Front panel of a mains-powered docking station, into which a round robot vacuum backs. Datum: floor at the middle of the station's plan, front -y, mm.

- Station: 260 wide, front face y -89, corners R46. The housing's walls are 3; its opening ends at z 110.2, and at y -49.5 at the floor and -50.7 at the top.
- Docked robot: radius 170 about y -238. It must stop here. Its port is at z 42, the face round it at y -71.7; a flap 43 wide opens toward the station.
- Seal: a sleeve on a rim 62.4 × 26.4, R4, centred at z 44, from y -64 to -67.
- Air pipe: 50 × 24, at z 42, from y -41 back.
- Two spring contacts, 7 wide, at x ±86: screws at z 11.5 on y -76.5, moving between z 22 and 52.5.
- Circuit board on y -39: screws at (x ±47, z 68 and 98). Its two beacons need 12 × 10 windows at (±9.5, 91).
- Base: screws at (±58, 16), y -39.
- Flame class V-0. 60,000 a year.

The panel is the visible front and also locates the robot, so both jobs go into one glossy moulding in flame-retardant ABS. Nearly all its features point along y, and the tool needs no slides.

- It wraps round both front corners, so no upright joint shows in the front. The skin and the recess's sides and back are 3 mm; its roof is 2.1, and the walls of the pipe's socket are about 1.5.
- The recess is 200 wide at the mouth and 164 at the back, and its sloping sides clear the round body.
- Two hollow horns reach forward to y -84.8. The robot stops on them, and the contacts work through their windows.
- A block in the middle carries the seal's rim. Behind it a funnel narrows from 58 to 45, which gives the flap 7.5 at each side before the pipe's socket. The socket is 50.4 × 24.4 at its bottom, which gives the pipe 0.2 of play a side. At 50 × 24, with only 0.15 more at its mouth, it would keep out a pipe moulded 0.2 over size.
- A thin wall between the beacons parts their beams.
- A 140 mm tongue at the top slips behind the housing and holds that edge without screws.

The model, in CadQuery:

```python
"""Recess panel."""

import cadquery as cq
from math import hypot, radians, tan


def both(*points):
    """Each point on the robot's left (+x), then on its right."""
    return [(side * x, y) for side in SIDES for x, y in points]


SIDES = (1, -1)
WALL = 2
THICK_WALL = 3
DRAFT = 0.6
LEAN = tan(radians(DRAFT))
SCREW, SMALL_SCREW = 2.9, 2.2  # thread-forming, ISO 7049
BOSS = {SCREW: 6.5, SMALL_SCREW: 5}
PILOT = {SCREW: 2.3, SMALL_SCREW: 1.75}
PORT_Z = 42
TOWER_X = 130
TOWER_D = 89
TOWER_R = 46
FOOT_Z = 2
FOOT_BEVEL = 1.2
PANEL_Z, PANEL_END_Y = 110, -51
RECESS_X, RECESS_BACK_X, RECESS_Y = 100, 82, -50
NOZZLE_X, NOZZLE_Y, NOZZLE_Z, FOREHEAD_LEAN, FOREHEAD_BEVEL = 36, -64, (16, 61, 81), 8, 3.5
FUNNEL_X, FUNNEL_H, FUNNEL_Y, SOCKET_L = 29, 20, (-50, -41), 7  # 7.5 of room at each side of the robot's flap
SOCKET_PLAY = 0.2  # at each side of the air pipe, for the scatter of both mouldings
PANEL_SCREWS, PANEL_BOSS_Y = both((58, 16)), -39
DOCK_BOARD_SCREWS = both((47, 68), (47, 98))
BEACONS, LENSES, LENS_SIZE = both((4, 93)), both((9.5, 91)), (12, 10)  # each beam reaches 3 degrees past the middle: where both are seen is the way in
HORN_X, HORN_Y, HORN_Z = 74, -84.8, (3.5, 56)  # the docked robot stops on them
LEAF_X = 86
LEAF_W = 7
LEAF_Y = -76.5
LEAF_SCREW_Z = 11.5
LEAF_WINDOW_Z = (22, 52.5)
RISER_X = 25
RISER_HALF = 12


def rects(w, h, centres=((0, 0),), r=0):
    outline = cq.Sketch().push(centres).rect(w, h).reset()
    return outline.vertices().fillet(r).reset() if r else outline


def rect(x0, x1, y0, y1):
    return rects(x1 - x0, y1 - y0, [((x0 + x1) / 2, (y0 + y1) / 2)])


def discs(r, centres):
    return cq.Sketch().push(centres).circle(r).reset()


def polygon(*corners):
    return cq.Sketch().polygon([*corners, corners[0]])


def prism(outline, start, end, axis="Z", lean=DRAFT):
    """The outline, drawn at start on the axis and extruded to end; it narrows toward end by the draft.
    An outline across X is drawn in (y, z), one across Y in (x, z)."""
    plane, origin, way = {
        "X": ("YZ", (start, 0, 0), 1),
        "Y": ("XZ", (0, start, 0), -1),
        "Z": ("XY", (0, 0, start), 1),
    }[axis]
    return cq.Workplane(plane, origin=origin).placeSketch(outline).extrude(way * (end - start), taper=lean)


def bosses(body, points, root, tip, screw, floor=0.5):
    """Screw bosses with cored pilot holes, which end so far above the root."""
    way = 1 if tip > root else -1
    return (
        body
        .union(prism(discs(BOSS[screw] / 2, points), tip, root, "Y", -DRAFT))
        .cut(prism(discs(PILOT[screw] / 2 + 0.03, points), tip, root + way * floor, "Y"))
    )


def tower_outline(inset):
    """The plan at the foot"""
    return rects(2 * (TOWER_X - inset), 2 * (TOWER_D - inset), r=TOWER_R - inset)


def tower_face(z):
    return (z - FOOT_Z) * LEAN - TOWER_D


def recess_outline(grow=0):
    slope = (RECESS_X - RECESS_BACK_X) / (TOWER_D + RECESS_Y)
    back, mouth = RECESS_BACK_X + grow * 0.65, RECESS_X + 6 * slope + grow * hypot(1, slope)
    outline = polygon((-mouth, -TOWER_D - 6), (mouth, -TOWER_D - 6), (back, RECESS_Y + grow), (-back, RECESS_Y + grow))
    return outline.vertices(">Y").fillet(5 + grow).reset()


def nozzle_block(inset):
    """The block in the middle of the recess, with its sloping, bevelled forehead."""
    low, knee, top = NOZZLE_Z
    side = polygon(
        (RECESS_Y + 3, low - 1 + inset),
        (NOZZLE_Y + inset, low + inset),
        (NOZZLE_Y + inset, knee - inset / 5),
        (NOZZLE_Y + FOREHEAD_LEAN + inset, top - inset),
        (RECESS_Y + 3, top + 2 - inset),
    ).vertices(">>Y[-2]").fillet(3.8 - inset).reset()
    plan = polygon(
        (-NOZZLE_X + inset, NOZZLE_Y - 1 + inset),
        (NOZZLE_X - inset, NOZZLE_Y - 1 + inset),
        (NOZZLE_X + 6 - inset, RECESS_Y + 3),
        (-NOZZLE_X - 6 + inset, RECESS_Y + 3),
    )
    flat = NOZZLE_X - FOREHEAD_BEVEL - 0.4 * inset
    forehead = cq.Plane(origin=(0, NOZZLE_Y, knee), xDir=(1, 0, 0), normal=(0, FOREHEAD_LEAN, top - knee))
    bevels = (
        cq.Workplane(forehead).workplane(offset=-10)
        .polyline([(-flat + 5, inset - 5), (flat - 5, inset - 5), (flat + 50, inset + 50), (-flat - 50, inset + 50)])
        .close()
        .extrude(50)
        .union(cq.Workplane(forehead).workplane(offset=-80).rect(200, 100).extrude(70))
    )
    return prism(side, -50, 50, "X", 0).intersect(prism(plan, 0, 100, lean=0)).intersect(bevels)


def horns(inset):
    """The two housings of the charging contacts"""
    outline = rects(24 - 2 * inset, HORN_Z[1] - HORN_Z[0] - 2 * inset, both((HORN_X + 12, sum(HORN_Z) / 2)), 4 - inset)
    return prism(outline, HORN_Y + inset, RECESS_Y + 3, "Y", -DRAFT)


def riser_section(grow):
    return rects(2 * (RISER_X + grow), 2 * (RISER_HALF + grow), [(0, PORT_Z)], 3 + grow)


TONGUE_Y, TONGUE_X, TONGUE_Z = tower_face(PANEL_Z) + THICK_WALL + 0.2, 70, PANEL_Z + 4


def port_rim(grow):
    outline = rects(2 * (FUNNEL_X + 2.2 + grow), 26.4 + 2 * grow, [(0, PORT_Z + 2)], 4 + grow)
    return prism(outline, NOZZLE_Y, NOZZLE_Y - 3, "Y", 0)


def funnel_plan(mouth, throat, knee, neck):
    edge = [(mouth, NOZZLE_Y - 1), (mouth - 0.2, knee), (throat, neck), (throat - 0.12, neck + SOCKET_L + 3)]
    return prism(polygon(*edge, *[(-x, y) for x, y in edge[::-1]]), 0, PANEL_Z, lean=0)


def recess_room():
    return prism(recess_outline(), -20, PANEL_Z, lean=0).intersect(
        prism(rect(-140, 140, -20, PANEL_Z - 2.1), -TOWER_D, 0, "Y")
    )


def panel_rear_cut():
    """All that lies behind the ends of the panel's two wings."""
    ends = polygon(
        (PANEL_END_Y + 1.3, -20),
        (100, -20),
        (100, PANEL_Z + 1),
        (PANEL_END_Y - 4.6, PANEL_Z + 1),
        (PANEL_END_Y - 0.1, PANEL_Z - 2.4),
    )
    return prism(ends, -150, 150, "X", 0)


wall, back = THICK_WALL, RECESS_Y + THICK_WALL

# The front of the tower's skin, a little set in, round the recess
panel = (
    prism(tower_outline(0.5), FOOT_Z, PANEL_Z)
    .faces("<Z").edges().chamfer(FOOT_BEVEL)
    .cut(prism(tower_outline(0.5 + wall), FOOT_Z, PANEL_Z).cut(prism(recess_outline(wall), 0, PANEL_Z, lean=0)))
    .cut(panel_rear_cut().cut(prism(rect(-RECESS_X, RECESS_X, -TOWER_D, back), 0, PANEL_Z + 1, lean=0)))
    .intersect(prism(rect(-140, 140, FOOT_Z, PANEL_Z), -TOWER_D, 0, "Y"))
    .cut(recess_room())
)

# Nozzle block and contact horns, hollow from behind
panel = (
    panel
    .union(nozzle_block(0).union(horns(0)).intersect(prism(recess_outline(wall), 0, PANEL_Z, lean=0)))
    .cut(nozzle_block(wall).union(horns(wall)))
)

# Rim for the seal; a funnel, in which the robot's flap opens, leads to the air pipe's socket
knee, neck = FUNNEL_Y
funnel = prism(
    rects(2 * FUNNEL_X + 5, 2 * (RISER_HALF + SOCKET_PLAY) + 3.6, [(0, PORT_Z)], 4), NOZZLE_Y + wall, neck + SOCKET_L, "Y"
).intersect(funnel_plan(FUNNEL_X + 2.2, RISER_X + SOCKET_PLAY + 1.6, knee + 0.7, neck - 2))
funnel_bore = prism(rects(2 * FUNNEL_X, FUNNEL_H, [(0, PORT_Z)], 2), NOZZLE_Y, neck, "Y").intersect(
    funnel_plan(FUNNEL_X + 0.1, RISER_X - 2.5, knee, neck)
)
panel = (
    panel
    .union(port_rim(0).cut(port_rim(-1.2)))
    .union(funnel)
    .cut(funnel_bore)
    .cut(prism(riser_section(SOCKET_PLAY), neck, neck + SOCKET_L + 1, "Y", -DRAFT))
)

# Windows, bosses and guides of the contacts
leaf_windows = rects(LEAF_W + 2, LEAF_WINDOW_Z[1] - LEAF_WINDOW_Z[0], both((LEAF_X, sum(LEAF_WINDOW_Z) / 2)), 1)
leaf_guides = rects(1.4, 6, both(*[(LEAF_X + way * (LEAF_W / 2 + 0.8), LEAF_SCREW_Z - 2.5) for way in (1, -1)]))
panel = panel.cut(prism(leaf_windows, HORN_Y, HORN_Y + wall, "Y", 0))
panel = bosses(panel, both((LEAF_X, LEAF_SCREW_Z)), HORN_Y + wall, LEAF_Y, SMALL_SCREW, floor=-1.5)
panel = panel.union(prism(leaf_guides, HORN_Y + wall, LEAF_Y + 1, "Y"))

# Beacon windows, and the wall that parts their two diodes
panel = (
    panel
    .cut(prism(rects(*LENS_SIZE, LENSES, 1), RECESS_Y, back, "Y", 0))
    .union(prism(rects(1.8, LENS_SIZE[1] + 3, [(0, BEACONS[0][1])]), back, PANEL_BOSS_Y - 0.3, "Y"))
)
panel = bosses(panel, DOCK_BOARD_SCREWS, back, PANEL_BOSS_Y, SMALL_SCREW)
panel = bosses(panel, PANEL_SCREWS, back, PANEL_BOSS_Y, SCREW, floor=0)
panel = panel.union(prism(rect(-TONGUE_X, TONGUE_X, PANEL_Z - 1, TONGUE_Z), TONGUE_Y, TONGUE_Y + WALL, "Y", 0))

result = panel
```
